Fitters zero a robot's shoulder by pushing a 6 mm pin through a fixed block into the arm. Design that block.

It stands on a flat of the shoulder ring, 107 mm above the shoulder's axis. Measure from the ring's front edge, which faces the arm, and from the vertical through the axis. The flat has two M5 threads, 8 deep, at 32 back and 13 either side, and two 4 mm dowels at 20 back and 13 either side: one round, one relieved sideways. They stand 5 mm proud. With the arm upright, its pin hole lies 128 above the axis and starts 15 mm in front of the edge. The arm sweeps past, so nothing may stand forward of the edge.

The robot's wrist lies up to 1.23 m from the shoulder's axis. There is no working load, but people will knock it and hang tools on it. Coolant mist. One per robot, 300 a year.

What counts is where the pin hole lies relative to the dowels. An error of 0.02 mm at 128 mm radius becomes 0.19 mm at a wrist 1.23 m out. So the block is milled from solid C45, with the dowel holes and pin hole reamed, rather than bent from sheet.

It is an L. The foot is 42 × 40 and 5 thick, as high as the dowels stand, with 4.02 mm holes for them and 5.5 mm holes for the screws. The upright is 42 wide, 34 high and 12 thick, flush with the ring's edge. Its hole is 21 above the foot's underside, since 128 − 107 = 21, and the 12 mm guide the pin over two diameters before it crosses the gap. The upper corners are rounded to 6 mm, for knuckles and sleeves.

CAD program (OpenSCAD, mm):

```openscad
// Index block. With the lower arm upright, a pin goes through it into the arm.

$fn = 96;
eps = 0.01;

CLEAR_5 = 5.5;  // M5, ISO 273 medium
SMALL_DOWEL_D = 4;
ZERO_D = 6;
INDEX_W = 42;
INDEX_T = 12;
INDEX_H = 34;
INDEX_R = 6;
INDEX_FOOT = 40;
INDEX_FOOT_T = 5;
INDEX_Z = 107;
INDEX_SCREWS = [for (u = [-13, 13]) [u, 32]];
INDEX_DOWELS = [for (u = [-13, 13]) [u, 20]];
J2_ZERO_R = 128;
INDEX_ZERO = [0, J2_ZERO_R - INDEX_Z];

// Cutters for holes along z, from start to end.
module holes(points, d, start, end) {
    for (p = points)
        translate([p[0], p[1], start - eps])
            cylinder(d = d, h = end - start + 2 * eps);
}

module index_front() {
    hull() {
        translate([-INDEX_W / 2, 0])
            square([INDEX_W, INDEX_H - INDEX_R]);
        for (side = [-1, 1])
            translate([side * (INDEX_W / 2 - INDEX_R), INDEX_H - INDEX_R])
                circle(r = INDEX_R);
    }
}

difference() {
    union() {
        translate([-INDEX_W / 2, 0, 0])
            cube([INDEX_W, INDEX_FOOT, INDEX_FOOT_T]);
        rotate([90, 0, 0])
            translate([0, 0, -INDEX_T])
                linear_extrude(height = INDEX_T)
                    index_front();
    }
    holes(INDEX_SCREWS, CLEAR_5, 0, INDEX_FOOT_T);
    holes(INDEX_DOWELS, SMALL_DOWEL_D + 0.02, 0, INDEX_FOOT_T);
    rotate([90, 0, 0])
        holes([INDEX_ZERO], ZERO_D, -INDEX_T, 0);
}
```
